- Carries a valve's rubber pad and links it to the magnet's armature. It also leads inlet gas into a bellows round it, to balance the pressure.
- Datum: the pad's sealing face, z = 0, with z up the stem.
- Pad: 7.5 mm diameter, 1 mm thick, with a 3 mm hole.
- Lower spring: 8.6 mm hole, z = 4.5 to 4.8, clamped from below by a ring of 8.5 mm bore and 10 mm outside.
- Bellows: 5.2 mm bore, z = 6 to 21, with a 1.2 mm cuff at its lower end.
- Fixed plug: 4.3 mm bore, z = 19.8 to 24.3.
- Upper spring: 3.06 mm hole, z = 25.18 to 25.48.
- Armature: 3 mm bore, z = 25.48 to 48.48.
- Magnet core: its face is at z = 49.36. It must stop the lift at 0.38 mm, with the armature still 0.5 mm away.
- Load: 17 N pull; 6.9 bar nitrogen across the pad.
- 1,500 a year.

Any joint between head and shank could leak past the seat, so the stem is one piece of 316L. It is turned on the bar, then held in a collet for the head.

The head is 8.54 mm, a press fit for the clamp ring, with a pocket for the pad. A 10 mm flange backs the lower spring, and a 5.16 mm spigot takes the bellows' cuff.

The shank is 3.8 mm, which leaves 0.25 mm all round in the plug. It steps to 2.96 mm at z = 25.18, and that shoulder carries the upper spring and the armature. At 17 N the thin part sees only 2.5 MPa.

The tip ends at z = 48.98, 0.5 mm beyond the armature and 0.38 mm from the core. 316L is practically non-magnetic, so the tip keeps the poles apart.

A 1.5 mm bore, 10 mm deep, meets a 1 mm cross hole at z = 9, above the cuff, and feeds the bellows.

The model, in CadQuery:

```python
"""Stem."""

import cadquery as cq

SHOULDER_TIGHT = 0.04
SLIP = 0.04
CHAMBER_DEPTH = 35
RESIDUAL_GAP = 0.5
PRELOAD = 0.18
SEAT_H = 3
HEAD_D = 8.5
HEAD_H = 4.5
STEM_FLANGE_D = 10
STEM_FLANGE_T = 1.2
PAD_D = 7.5
PAD_T = 1
SPRING_T = 0.3
STEM_D, PIN_D, STEM_BORE, VENT_D, VENT_Z = 3.8, 3, 1.5, 1, 9
BELLOWS_BORE = 5.2
BELLOWS_L = 15
CUFF = 1.2
PLUG_H = 4
ARMATURE_L = 23
RIM_Z = SEAT_H - CHAMBER_DEPTH
BELLOWS_Z = RIM_Z + HEAD_H + SPRING_T + STEM_FLANGE_T
PLUG_Z = BELLOWS_Z + BELLOWS_L
GUIDE_Z = PLUG_Z + PLUG_H
ARMATURE_Z = GUIDE_Z + PRELOAD + SPRING_T
TIP_Z = ARMATURE_Z + ARMATURE_L + RESIDUAL_GAP

flange = BELLOWS_Z - RIM_Z
base = cq.Workplane("XY")
shoulder = cq.Workplane("XY", origin=(0, 0, flange))

stem = (
    base.circle((HEAD_D + SHOULDER_TIGHT) / 2).extrude(flange)
    .union(shoulder.circle(STEM_FLANGE_D / 2).extrude(-STEM_FLANGE_T))
    .union(shoulder.circle((BELLOWS_BORE - SLIP) / 2).extrude(CUFF))
    .union(base.circle(STEM_D / 2).extrude(ARMATURE_Z - SPRING_T - RIM_Z))
    # its non-magnetic tip meets the core and keeps the poles apart
    .union(base.circle((PIN_D - SLIP) / 2).extrude(TIP_Z - RIM_Z))
    .cut(base.circle(PAD_D / 2).extrude(PAD_T))
    # leads inlet pressure into the bellows
    .cut(base.circle(STEM_BORE / 2).extrude(VENT_Z + VENT_D))
    .cut(
        cq.Workplane("YZ", origin=(0, 0, VENT_Z))
        .circle(VENT_D / 2)
        .extrude(STEM_D, both=True)
    )
)

result = stem
```
